- Keeps hose jets (IP66) out of a panel switch, between a fixed metal seat and a turning plastic sleeve.
- Datum: the step at the bottom of the seat; sizes in mm, toward the wet side.
- Seat: 25.7 across at the step, 26 at its mouth, 4.4 deep.
- Sleeve: polycarbonate, 22 across, with a tapered end that enters after the seal is in. It turns 45° each way and can shift 0.23 sideways.
- A disc on the sleeve turns 3.4 ahead of the step.
- Drag: at most 0.015 N m, since a light spring returns the switch.
- -40 to 70 °C, silicone grease, 800,000 operations.
- 100,000 a year.

A solid ring squeezed enough to follow 0.23 mm of side shift would drag too much, so I use a U-shaped section whose lips bend.

Each lip is 0.65 to 0.7 mm thick at its root, 0.8 mm toward its end, and grips about 0.4 mm when free size meets fitted size; a full side shift still leaves contact. I estimate 3 N on the sleeve: even at friction 0.3 that drags 0.3 × 3 × 0.011 = 0.010 N m. The test has to confirm it.

The lips point to the wet side, so a jet presses them harder onto seat and sleeve. The heel is narrower than the gap and touches neither wall while the sleeve runs centred, which leaves the grip to the lips. The inner lip is bevelled to let the sleeve in. The seal is 2.9 mm long, 0.5 mm short of the disc, which then keeps it from creeping out.

Nitrile is compression moulded, with the parting line on the lips' flat ends. At -40 °C it needs a low-temperature grade. Many of these hold plasticisers that can craze the polycarbonate sleeve, so the grade must first pass a contact test on moulded sleeves.

CAD program (build123d, mm):

```python
"""Lip seal. A U cup, drawn free. The step that it sits on is at z = 6.1, and the wet side lies forward, toward +z. Its heel stands clear, so that only the lips grip (3 N); they point forward, and a water jet presses them tighter."""

from build123d import *

SEAT_R, SEAT_Z = 13, 6.1  # seat of the lip seal
FACE_Z = 9.5
SLEEVE_R = 11
LIP_GRIP, LIP_T, LIP_Z, LIP_BEVEL, HEEL_T, HEEL_GAP = 0.4, 0.8, FACE_Z - 0.5, 0.3, 0.9, 0.3


def section(*corners, plane=Plane.XZ):
    """An outline through (r, z) corners; a third number rounds that corner."""
    with BuildSketch(plane) as outline:
        Polygon(*[corner[:2] for corner in corners], align=None)
        for r, z, radius in (corner for corner in corners if len(corner) == 3):
            fillet(outline.vertices().sort_by_distance((r, z, 0))[0], radius)
    return outline.sketch


inner, outer, groove_z = SLEEVE_R - LIP_GRIP, SEAT_R + LIP_GRIP, SEAT_Z + HEEL_T
middle = (inner + outer) / 2
with BuildPart() as seal:
    revolve(section((SLEEVE_R + HEEL_GAP, SEAT_Z), (SEAT_R - HEEL_GAP, SEAT_Z), (SEAT_R - HEEL_GAP / 2, groove_z),
                    (outer, LIP_Z - 0.4), (outer, LIP_Z), (outer - LIP_T, LIP_Z),
                    (middle + 0.2, groove_z, 0.15), (middle - 0.2, groove_z, 0.15),
                    (inner + LIP_T, LIP_Z), (inner + LIP_BEVEL, LIP_Z), (inner, LIP_Z - 0.4), (SLEEVE_R + HEEL_GAP / 3, groove_z)))

result = seal.part
```
